Two 6005 ball bearings (25 x 47 x 12) carry a slow vertical shaft, at most 10 rpm. I need the piece that keeps their inner rings apart while a screw in the shaft's end clamps the whole stack.

The facing sides of the bearings are 61 mm apart. The shaft between them is 25 mm, with a k6 fit for the bearings. An inner ring's face ends at 32 mm in diameter, and the bearing's seal, which stands still, begins right beyond it. The housing's bore between the bearings is 41 mm, and the outer rings seat on its two shoulders, which are also 61 mm apart. Count on 5 kN of clamping force. The space is closed and dry. 200 a year.

The spacer has to carry 5 kN from one inner ring to the other and touch nothing that stands still. A plain sleeve, turned and parted from aluminium 6061-T6 bar, does that.

Its outside is 31 mm, half a millimetre inside the edge of the inner ring, so it can't rub on the seal. The bore is 25.2 mm: it slides over the k6 shaft by hand, yet stays central enough to bear all round. Both mouths of the bore have a 0.3 mm chamfer.

That leaves about 232 mm² at each end face, and 5 kN makes 22 MPa, far below what the alloy bears. The sleeve shortens by less than 0.02 mm under it. The length is 61.0 mm, and its tolerance matters most. If the sleeve is shorter than the distance between the housing's shoulders, the screw draws the inner rings together while the outer ones can't follow, and up to 5 kN goes through the balls; a 6005 bears only about 3 kN along its axis. So the sleeve is made 61 +0.02/+0.05 mm, and the housing's shoulders must be held to 61 +0/-0.03 mm. That covers the shortening too. The lower bearing is pressed on until its inner ring meets the sleeve; its outer ring may then stand a few hundredths off its shoulder. The two faces must also be parallel, because a slanted one would tilt the bearing rings when the screw is tightened.

The part in CadQuery (millimetres):

```python
"""Bearing spacer."""

import cadquery as cq

SHAFT_D = 25
SHAFT_COLLAR = 31
BEARING_W = 12
BEARING_Z = (135, 208)

bore = SHAFT_D + 0.2
d = SHAFT_COLLAR
length = BEARING_Z[1] - BEARING_Z[0] - BEARING_W

ring_ = (
    cq.Workplane("XY")
    .circle(d / 2)
    .circle(bore / 2)
    .extrude(length)
    .faces("|Z")
    .edges(cq.selectors.RadiusNthSelector(0))
    .chamfer(0.3)
)

result = ring_
```
